Upright frame for an analyser's chassis, 400 a year, damp laboratory air. Millimetres: x forward, y across, z up from the bench. Front face: x 256. Cover and front housing close over it: inside y ±179.5, the roof arched from z 409 at the sides to 440.9 in the middle.

It stands on the pan (z 8; screws from below at x 243, y −150, −20, 155) and against the bulkhead's flange (x 254, y 41.5; nuts at z 135, 250, 365; 4 mm pins at z 215, 310).

M4 screws pass at (y, z): shelf (70, 198), (112, 198); rods (−160, 112), (±160, 385); front housing (±135, 375), (±150, 75). M3 threads: sensor (−18, 98), (−8, 98); valve (75, 320), (95, 320).

Through it go a pump and needle arm (y ±22.5, z 121 to 422), bulkhead and cup tray (y 10 to 134, up to z 86), hoses (68, 398), wires (−110, 110) and a driver (±44, 166).

The side door's inner face is y 179.5, its edge x 236. It needs a stop, and a catch for its bolt (tip x 236, outer face y 177.2, z 133 to 145). Push: 50 N.

Nearly everything here is a hole in one plane, so the frame is a laser-cut sheet of 5052, 2 thick, folded on the brake.

Flanges 16 deep along both sides stiffen it. Foot flanges, 20 deep, carry clinched nuts, so the screws from below need no second hand. The holes for the two pins are 2 longer in z, because the pan already sets the height.

The middle window is 50 wide, from z 118 to 426, and lets pump and arm pass with at least 2.5 to spare. An arch from y 8 to 136, up to z 90, clears bulkhead and cup tray; the foot flange stops on either side of it. Hoses and wires get 25 mm holes for grommets, and the driver gets 10 mm ones.

The side flange ends at x 240, and the door's edge at 236 would miss it. A tongue, 34 high, therefore runs back to x 232. The door shuts on it, and the bolt catches behind it. 50 N at its tip bends it with at most 44 MPa (50 × 20 / 22.7 mm³).

The tongue also stands about 5 into the door's opening, where hands pass with bottles and used cups. Square corners and edges sharp from the laser could cut them there, so its two free corners are rounded to a radius of 3, and its edges are broken by 0.2 with a brush after folding. The lower round ends at z 133, where the bolt begins, so the bolt still catches over its whole height.

The part in build123d (millimetres):

```python
"""Front frame."""

import math
from build123d import *

HALF = 181
EAVES = 410
RIDGE = 445
SKIN, SKIN_BEND = 1.5, 2
KEEPER_X, KEEPER_LOW, KEEPER_HIGH, KEEPER_R = 232, 130, 164, 3
EDGE_BREAK = 0.2  # on the tongue's cut edges, which a hand meets; brushed on after folding
CAP, SHROUD = (367, 444, 326), (132, 200, 320)  # underside, top, nose
POD_STUD_Y = 44
POD_SEAT = 285
BALL_COLLAR = 1.5
CATCH_T = 1.5
ACCESS_D = 10  # a driver passes through holes of this size to two screws ahead of the frame
PILLARS = {40: (135, 375), 70: (150, 75)}  # length: y, z
SHEET, BEND_R, FLANGE, FLANGE_HOLE = 2, 2, 20, 13
SETBACK = SHEET + BEND_R
INSIDE = HALF - SKIN
FOOT_H = 6
DECK = FOOT_H + SHEET
REAR_X = 0.5
FRAME_X = 256
BULKHEAD_Y = 28.5
FRAME_IN = FRAME_X - SHEET
SHELF_Z = 185
RODS = [(-160, 385), (-160, 112), (160, 385)]
PILOT_D = 4
PILOT_L = 6
PILOT_PLAY = 0.1
FRAME_WINDOW, FRAME_ARCH = (25, 118), (8, 136, 90)  # half width and sill; sides and head
FACE_HIGH = 422
VALVE_Z = 398
GROMMET_D = 25
FRAME_GROMMETS = [(68, VALVE_Z), (-110, 110)]
CUP_SENSOR_Z = 98
CUP_SENSOR_Y = (-18, -8)
NEEDLE_RELIEF_AT = (85, 320)
RELIEF_SCREWS = 20
X, Y, Z = Vector(1, 0, 0), Vector(0, 1, 0), Vector(0, 0, 1)
HIGH = (Align.CENTER, Align.CENTER, Align.MAX)
CLEAR = {3: 3.4, 4: 4.5}
CLINCH_HOLE = {3: 4.2, 4: 5.4}


def on(points, way):
    """Places whose z points along way."""
    return [Plane(Vector(p), z_dir=way).location for p in points]


def drill(points, way, d, depth):
    """Holes into a face that looks along way."""
    with Locations(*on(points, way)):
        Cylinder(d / 2, depth, align=HIGH, mode=Mode.SUBTRACT)


def slab(x0, x1, y0, y1, z0, z1, mode=Mode.ADD):
    with Locations(((x0 + x1) / 2, (y0 + y1) / 2, (z0 + z1) / 2)):
        Box(abs(x1 - x0), abs(y1 - y0), abs(z1 - z0), mode=mode)


def outline(*corners):
    """A face from its corners (u, v) or (u, v, radius)."""
    with BuildSketch(mode=Mode.PRIVATE) as sketch:
        with BuildLine():
            Polyline(*[c[:2] for c in corners], close=True)
        make_face()
        for corner in corners:
            if len(corner) > 2:
                fillet(sketch.vertices().sort_by_distance((*corner[:2], 0))[0], corner[2])
    return sketch.sketch


def flange(start, end, out, rise, height, t=SHEET, r=BEND_R):
    """A bend and its leg. start and end lie on the web's edge, on the face away from which the leg rises."""
    start, end = Vector(start), Vector(end)
    with BuildPart(mode=Mode.PRIVATE) as leg:
        with BuildSketch(Plane(start, x_dir=out, z_dir=out.cross(rise))):
            with BuildLine():
                RadiusArc((0, 0), (r + t, r + t), -r - t)
                Polyline((r + t, r + t), (r + t, height), (r, height), (r, r + t))
                RadiusArc((r, r + t), (0, t), r)
                Line((0, t), (0, 0))
            make_face()
        extrude(amount=(end - start).length, dir=(end - start).normalized())
    return leg.part


def arch_radius():
    return (HALF ** 2 + (RIDGE - EAVES) ** 2) / (2 * (RIDGE - EAVES))


def housing_outline(inset, low, side=None):
    """The section of the housing, that far inside the cover's outer face."""
    side = side or HALF - inset
    eaves = RIDGE - arch_radius() + math.sqrt((arch_radius() - inset) ** 2 - side ** 2)
    with BuildSketch(mode=Mode.PRIVATE) as section:
        with BuildLine():
            Polyline((-side, eaves), (-side, low), (side, low), (side, eaves))
            ThreePointArc((side, eaves), (0, RIDGE - inset), (-side, eaves))
        make_face()
        fillet(section.vertices().group_by(Axis.Y)[-1], max(SKIN_BEND + SKIN - inset, SKIN_BEND))
    return section.sketch


PAD_X = POD_SEAT - BALL_COLLAR - CATCH_T


def pod_seats(pod, x=None):
    """The two screw places of a pod, a small housing ahead of the frame: one on either side, at half its height. x sets how far forward they lie."""
    return [(x or (POD_SEAT if pod == CAP else PAD_X), side * POD_STUD_Y, (pod[0] + pod[1]) / 2) for side in (-1, 1)]


def pillar_seats(length, x=None):
    return [(FRAME_X + length if x is None else x, side * PILLARS[length][0], PILLARS[length][1]) for side in (-1, 1)]


EDGE = INSIDE - SETBACK
FLANGE_END = EDGE - 1.5
FRAME_HOLE_Y = BULKHEAD_Y + FLANGE_HOLE
FRAME_FOOT = [(FRAME_X - FLANGE_HOLE, y, FOOT_H) for y in (-150, -20, 155)]
BULKHEAD_FRONT = [(FRAME_X, FRAME_HOLE_Y, z) for z in (135, 250, 365)]
SHELF_REAR, SHELF_FRONT = ([(x, y, SHELF_Z + FLANGE_HOLE) for y in (70, 112)] for x in (REAR_X, FRAME_X))
CUP_SENSOR_SEATS = [(FRAME_X, y, CUP_SENSOR_Z) for y in CUP_SENSOR_Y]
NEEDLE_RELIEF_SEATS = [(FRAME_X, NEEDLE_RELIEF_AT[0] + side * RELIEF_SCREWS / 2, NEEDLE_RELIEF_AT[1]) for side in (-1, 1)]
FRAME_PILOTS = [(FRAME_IN - SHEET, FRAME_HOLE_Y, z) for z in (215, 310)]


def level(points, z):
    return [(p[0], p[1], z) for p in points]


def rod_ends(x):
    return [(x, y, z) for y, z in RODS]


def pilot_slots(points, way, along):
    """Holes for pilot pins, a little longer in the direction that something else sets."""
    with BuildSketch(*[Plane(Vector(p), along, way) for p in points], mode=Mode.PRIVATE) as slots:
        SlotCenterToCenter(2, PILOT_D + PILOT_PLAY)
    return extrude(slots.sketch, amount=PILOT_L, dir=way, mode=Mode.PRIVATE)


side, low, (half, sill), (near, far, head) = EDGE - 0.1, DECK + SETBACK, FRAME_WINDOW, FRAME_ARCH
with BuildPart() as frame:
    with BuildSketch(Plane.YZ.offset(FRAME_IN)):
        add(housing_outline(6, low, side))
        add(outline((-half, sill, 4), (half, sill, 4), (half, FACE_HIGH + 4, 4), (-half, FACE_HIGH + 4, 4)), mode=Mode.SUBTRACT)  # pump and sipper
        add(outline((near, 0), (far, 0), (far, head, 8), (near, head, 8)), mode=Mode.SUBTRACT)  # the bulkhead's tongue and the cup tray
        with Locations(*FRAME_GROMMETS):
            Circle(GROMMET_D / 2, mode=Mode.SUBTRACT)
    extrude(amount=SHEET)
    for start, end in ((4 - FLANGE_END, near - 2), (far + 2, FLANGE_END - 4)):
        add(flange((FRAME_X, start, low), (FRAME_X, end, low), -Z, -X, FLANGE))
    for way in (-1, 1):
        add(flange((FRAME_X, way * side, 30), (FRAME_X, way * side, 400), Y * way, -X, 16))
    with BuildPart() as tongue:  # the door shuts against this tongue, and the latch catches behind it
        slab(KEEPER_X, FRAME_X - 16, side + BEND_R, side + SETBACK, KEEPER_LOW, KEEPER_HIGH)
        fillet(tongue.edges().filter_by(Axis.Y).group_by(Axis.X)[0], KEEPER_R)
        chamfer(tongue.edges().filter_by(Axis.Y, reverse=True).sort_by(Axis.X)[:-2], EDGE_BREAK)  # all but the two edges where it joins the flange
    drill(level(FRAME_FOOT, DECK), -Z, CLINCH_HOLE[4], SHEET)
    drill(BULKHEAD_FRONT + SHELF_FRONT + rod_ends(FRAME_X) + [p for length in PILLARS for p in pillar_seats(length, FRAME_X)], X, CLEAR[4], SHEET)
    drill(CUP_SENSOR_SEATS + NEEDLE_RELIEF_SEATS, X, CLINCH_HOLE[3], SHEET)
    drill(pod_seats(SHROUD, FRAME_X), X, ACCESS_D, SHEET)
    add(pilot_slots(FRAME_PILOTS, X, Z), mode=Mode.SUBTRACT)

result = frame.part
```
